In the swing drive of a robot arm, a motor pinion must turn the hollow input of a reducer. The pinion has 22 teeth of module 2.5, its axis lies 155 mm from the reducer's, and its teeth span from 2 mm below to 26 mm above the input's flange. That flange is 150 mm across, with six M8 threads on a 130 circle and a 10 mm pin at radius 65, midway between two of them; its head is a 9.9 mm diamond, relieved toward the axis and away from it. A 100.02 mm journal rises from it and also carries a 100 × 125 × 13 ball bearing, whose inner ring must stand 29 mm above the flange. The housing's roof is at that height too, and its wall at radius 188. Peak torque is 270 N·m and speed 860 rpm, in grease. We need 500 a year.

The centre distance fixes the tooth count: 2 × 155 / 2.5 − 22 = 102. At the 255 mm pitch circle, 270 N·m gives 2.1 kN on the teeth. A 24 mm face lies wholly within the pinion's.

The blank is turned from 16MnCr5, hobbed and case-hardened, because the teeth run at 11 m/s for years. The bore is ground afterwards to 100.05 mm: it slides over the journal that grips the bearing, yet centres the gear within 0.03 mm of play.

Above the teeth a hub 108 mm across and 5 mm high brings the inner ring to its level and leaves the outer ring free. The screw heads are sunk 9 mm, so none of them stands above the teeth toward the roof. The screws carry the torque by friction, and the reamed 10 mm hole only sets the angle.

The model, in CadQuery:

```python
"""Centre gear."""

import math
import cadquery as cq


def polar(radius, angle, centre=(0, 0)):
    return centre[0] + radius * math.cos(math.radians(angle)), centre[1] + radius * math.sin(math.radians(angle))


def bolt_circle(count, diameter, start=0):
    return [polar(diameter / 2, start + k * 360 / count) for k in range(count)]


J1_MODULE = 2.5
J1_WHEEL = 102
PASS = 0.05     # lets the centre gear slide over the seat of its bearing
GEAR_ROOM_TOP = 345
EDGE = 0.5      # chamfer of the turned corners

BACKLASH = 0.1


def gear_outline(module, teeth):
    """Involute teeth of 20 degrees, one of them centred on +X."""
    pitch, pressure = module * teeth / 2, math.radians(20)
    base, root, tip = pitch * math.cos(pressure), pitch - 1.25 * module, pitch + module

    def half_tooth(r):
        roll = math.acos(min(base / r, 1))
        return math.degrees((math.pi * module / 2 - BACKLASH) / (2 * pitch) + math.tan(pressure) - pressure - math.tan(roll) + roll)

    flank = (root + tip) / 2
    outline = cq.Workplane("XY").moveTo(*polar(root, -half_tooth(root)))
    for k in range(teeth):
        middle = k * 360 / teeth
        following = (k + 1) * 360 / teeth
        outline = (
            outline
            .threePointArc(polar(flank, middle - half_tooth(flank)), polar(tip, middle - half_tooth(tip)))
            .threePointArc(polar(tip, middle), polar(tip, middle + half_tooth(tip)))
            .threePointArc(polar(flank, middle + half_tooth(flank)), polar(root, middle + half_tooth(root)))
            .threePointArc(polar(root, middle + 180 / teeth), polar(root, following - half_tooth(root)))
        )
    return outline.close()


WHEEL_FACE = 24
WHEEL_Z = 316
WHEEL_BOLTS, WHEEL_DOWEL = bolt_circle(6, 130), polar(65, 30)
HEIGHT = GEAR_ROOM_TOP - WHEEL_Z
TIP = J1_MODULE * (J1_WHEEL + 2) / 2

# Double cone that chamfers the tips of the teeth
tip_cone = (
    cq.Workplane("XZ")
    .polyline([
        (0, -1),
        (TIP - EDGE - 1, -1),
        (TIP + 1, EDGE + 1),
        (TIP + 1, WHEEL_FACE - EDGE - 1),
        (TIP - EDGE - 1, WHEEL_FACE + 1),
        (0, WHEEL_FACE + 1),
    ])
    .close()
    .revolve(360, (0, 0), (0, 1))
)

# Toothed wheel with its collar and bore
gear = (
    gear_outline(J1_MODULE, J1_WHEEL)
    .extrude(WHEEL_FACE)
    .intersect(tip_cone)
    .union(cq.Workplane("XY").workplane(offset=WHEEL_FACE).circle(108 / 2).extrude(HEIGHT - WHEEL_FACE))
    .cut(cq.Workplane("XY").workplane(offset=-1).circle((100 + PASS) / 2).extrude(HEIGHT + 2))
)
gear = gear.faces(">Z").edges().chamfer(EDGE)
gear = gear.edges(cq.selectors.BoxSelector((-60, -60, -1), (60, 60, 1), boundingbox=True)).chamfer(EDGE)

# Counterbored M8 screws and a reamed dowel hole
gear = (
    gear
    .copyWorkplane(cq.Workplane("XY", origin=(0, 0, WHEEL_FACE)))
    .pushPoints(WHEEL_BOLTS)
    .cboreHole(9, 15, 9)
)
gear = (
    gear
    .copyWorkplane(cq.Workplane("XY", origin=(0, 0, WHEEL_FACE)))
    .pushPoints([WHEEL_DOWEL])
    .hole(10)
)

result = gear
```
